This gear turns a prosthetic wrist through the two tangs of a locking spring. Stations are in mm toward the elbow; angles start at the middle between the tangs.

- Pinion opposite, at 180 degrees: 12 teeth, module 0.5, 20 degrees, shift +0.4, centre 15 mm off the axis, stations 10.5 to 13.7. The hand turns 90 degrees each way.
- Tangs of 1.2 mm wire at stations 6.0 and 13.2, 7.2 mm apart outside, reaching in to radius 16.4. Their bends have an inside radius of 1.2 mm. Each needs 1.2 mm of play to the gear.
- A 4 mm dog of the hub stands between them, radius 15.3 to 18.85.
- It runs on a hub disc of 38 mm that ends at 7.1. Beside the dog the disc is open for 36 degrees each way, outside radius 15.3.
- Room: spring bore 40 mm; fixed faces at 5.2 and 14; fixed parts inside radius 11.7, beside the pinion 17.4.
- Torque 1.3 N m at peak. Ten a year.

With 12 teeth on a 15 mm centre, the gear needs 72 teeth, and the same shift of 0.4 keeps the centre distance. The spring's bore limits the outside to 39.8 mm, so a rim of about 1.1 mm is left behind the teeth.

That is too shallow for the tangs. Round them the ring therefore stays solid for 27.5 degrees each way, in to radius 12.5. The notch there is 9.6 mm wide: the tangs' 7.2 mm and their play. Its mouth is rounded to 1.2 mm, like the bends of the wire. Teeth remain over 295 degrees, while the pinion uses 180.

The front tang lies beside the hub disc, so two jaws of the solid part reach forward into the disc's openings. A 38.12 mm seat centres the gear on the disc.

I mill seat, bore and notch on a turned 7075 blank and broach the teeth last. No milling cutter leaves a sharp inside corner, so the four where the solid part meets seat and bore are rounded to 1 mm. At the bore the rounding takes the place of one tooth gap on each side, where the pinion never comes. At the seat it ends 30.7 degrees from the middle; the gear turns about 5 degrees on the hub before a tang drives the dog, and the disc is open for 36. Hard anodising protects the aluminium from the steel pinion and wire; the tooth gaps allow for its thickness.

The part in FreeCAD (millimetres):

```python
"""Internal gear."""

import math
import FreeCAD as App
import Part
from FreeCAD import Vector


def polar(radius, degrees):
    return Vector(radius * math.cos(math.radians(degrees)), radius * math.sin(math.radians(degrees)), 0)


MODULE, ANODISED_BACKLASH = 0.5, 0.1
HUB_DISC = (38, 4.9, 7.1)
WRIST_GEAR = 72
WRIST_SHIFT = 0.4
WRIST_GEAR_D = 39.8
WRIST_GEAR_BORE = 35.5
WRIST_GEAR_X = (5.4, 13.6)
WRIST_GEAR_PLAY = 0.12
WRAP_WIRE = 1.2
DOG = 4
DOG_PLAY, NOTCH_PLAY = 0.4, 1.2  # at each tang: to the dog, and to the gear
NOTCH_FLOOR = 14.8
NOTCH_ROOT = 1.6
LOBE_BORE = 25
LOBE_ANGLE = 27.5
LOBE_ROOT = 1  # radius in the corners to seat and bore, for the milling cutter
JAW_BORE = 31.2


def arc(a, b, c):
    return Part.Arc(a, b, c).toShape()


def line(a, b):
    return Part.LineSegment(a, b).toShape()


def turned(*profile):
    """Revolves a closed profile of (diameter, z) about z."""
    points = [Vector(d / 2, 0, z) for d, z in profile]
    section = Part.Face(Part.makePolygon(points + points[:1]))
    return section.revolve(Vector(0, 0, 0), Vector(0, 0, 1), 360)


def prism(outline, low, high):
    """Extrudes a flat outline between two levels."""
    return outline.translated(Vector(0, 0, low)).extrude(Vector(0, 0, high - low))


def belt(*wheels):
    """The outline that runs anticlockwise round circles (x, y, radius); a negative radius is a hollow, and 0 a corner."""
    pairs = list(zip(wheels, wheels[1:] + wheels[:1]))
    normals = [math.degrees(math.atan2(b[1] - a[1], b[0] - a[0]) - math.acos((a[2] - b[2]) / math.dist(a[:2], b[:2]))) for a, b in pairs]
    on = lambda wheel, angle: Vector(wheel[0], wheel[1], 0) + polar(wheel[2], angle)
    edges = []
    for (a, b), before, after in zip(pairs, normals[-1:] + normals, normals):
        if a[2]:
            turn = (after - before) % 360 - 360 * (a[2] < 0)
            edges.append(arc(on(a, before), on(a, before + turn / 2), on(a, after)))
        edges.append(line(on(a, after), on(b, after)))
    return Part.Face(Part.Wire(edges))


def tooth_flank(teeth, shift, backlash, low, high):
    """Radius and half angle of an involute tooth of 20 degrees at its foot, middle and tip."""
    pressure, pitch = math.radians(20), MODULE * teeth / 2
    base, involute = pitch * math.cos(pressure), lambda a: math.tan(a) - a
    half = (MODULE * (math.pi / 2 + 2 * shift * math.tan(pressure)) - backlash) / (2 * pitch) + involute(pressure)
    foot = max(low, base)
    return [(r, math.degrees(half - involute(math.acos(base / r)))) for r in (foot, (foot + high) / 2, high)]


def pin_profile(d, z0, z1, edge):
    return [(d - 2 * edge, z0), (d, z0 + edge), (d, z1 - edge), (d - 2 * edge, z1)]


def hollow(outside, inside):
    return [*outside, *inside[::-1]]


WRIST_GEAR_PROFILE = (
    pin_profile(WRIST_GEAR_D, *WRIST_GEAR_X, 0.2),
    [(JAW_BORE, WRIST_GEAR_X[0]), (JAW_BORE, HUB_DISC[2]), (LOBE_BORE, HUB_DISC[2]), (LOBE_BORE, WRIST_GEAR_X[1])],
)
WRIST_GEAR_RADII = (WRIST_GEAR_BORE / 2, MODULE * (WRIST_GEAR / 2 + WRIST_SHIFT + 1.25))
TANG_Y = DOG / 2 + DOG_PLAY + WRAP_WIRE / 2
NOTCH_WIDTH = 2 * (TANG_Y + WRAP_WIRE / 2 + NOTCH_PLAY)
TANG_BEND = 1.5 * WRAP_WIRE


def gear_room(bore, gaps=(), flank=()):
    """What a bore leaves free beside the solid part, with rounded corners. Tooth gaps widen it at the given angles."""
    rim, reach = bore / 2, bore / 2 - LOBE_ROOT
    turn = LOBE_ANGLE + math.degrees(math.asin(LOBE_ROOT / reach))  # from the notch to where each rounding ends
    edges, last = [], turn - 180
    for at in gaps:
        wide, (high, narrow) = flank[0][1], flank[-1]
        edges += [
            arc(*(polar(rim, a) for a in (last, (last + at - wide) / 2, at - wide))),
            arc(*(polar(r, at - a) for r, a in flank)),
            arc(*(polar(high, at + a) for a in (-narrow, 0, narrow))),
            arc(*(polar(r, at + a) for r, a in reversed(flank))),
        ]
        last = at + wide
    edges.append(arc(*(polar(rim, a) for a in (last, (last + 180 - turn) / 2, 180 - turn))))
    corners = []
    for side in (-1, 1):
        start, end = 180 + side * turn, 180 + side * (LOBE_ANGLE - 90)
        root = [polar(reach, start) + polar(LOBE_ROOT, angle) for angle in (start, (start + end) / 2, end)]
        corners.append([arc(*root), line(root[-1], polar(LOBE_BORE / 2, 180 + side * LOBE_ANGLE))])
    edges += corners[0]
    edges.append(arc(*(polar(LOBE_BORE / 2, 180 + k * LOBE_ANGLE) for k in (-1, 0, 1))))
    edges += corners[1][::-1]
    return Part.Face(Part.Wire(edges))


def internal_teeth():
    """Leaves out the tooth gap at each end of the solid part, which would cut into its rounded corner."""
    step = 360 / WRIST_GEAR
    count = int((180 - LOBE_ANGLE - step) / step)  # gaps on each side of the one on +x
    flank = tooth_flank(WRIST_GEAR, WRIST_SHIFT, -ANODISED_BACKLASH, *WRIST_GEAR_RADII)
    return gear_room(WRIST_GEAR_BORE, [k * step for k in range(-count, count + 1)], flank)


def gear_seat():
    return gear_room(HUB_DISC[0] + WRIST_GEAR_PLAY)


def gear_notch():
    """Its mouth is rounded to the inside of the tangs' bends."""
    half, mouth, rim = NOTCH_WIDTH / 2, TANG_BEND - WRAP_WIRE / 2, WRIST_GEAR_D / 2
    x, y, out = -math.sqrt((rim - mouth) ** 2 - (half + mouth) ** 2), half + mouth, -rim - 5
    root = -NOTCH_FLOOR - NOTCH_ROOT
    return belt((root, NOTCH_ROOT - half, NOTCH_ROOT), (root, half - NOTCH_ROOT, NOTCH_ROOT), (x, y, -mouth), (x, y + 4, 0), (out, y + 4, 0), (out, -y - 4, 0), (x, -y - 4, 0), (x, -y, -mouth))


gear = turned(*hollow(*WRIST_GEAR_PROFILE))
gear = gear.cut(prism(gear_seat(), WRIST_GEAR_X[0], HUB_DISC[2]))
gear = gear.cut(prism(internal_teeth(), HUB_DISC[2], WRIST_GEAR_X[1]))
gear = gear.cut(prism(gear_notch(), *WRIST_GEAR_X))

result = gear.removeSplitter()
Part.show(result)
```
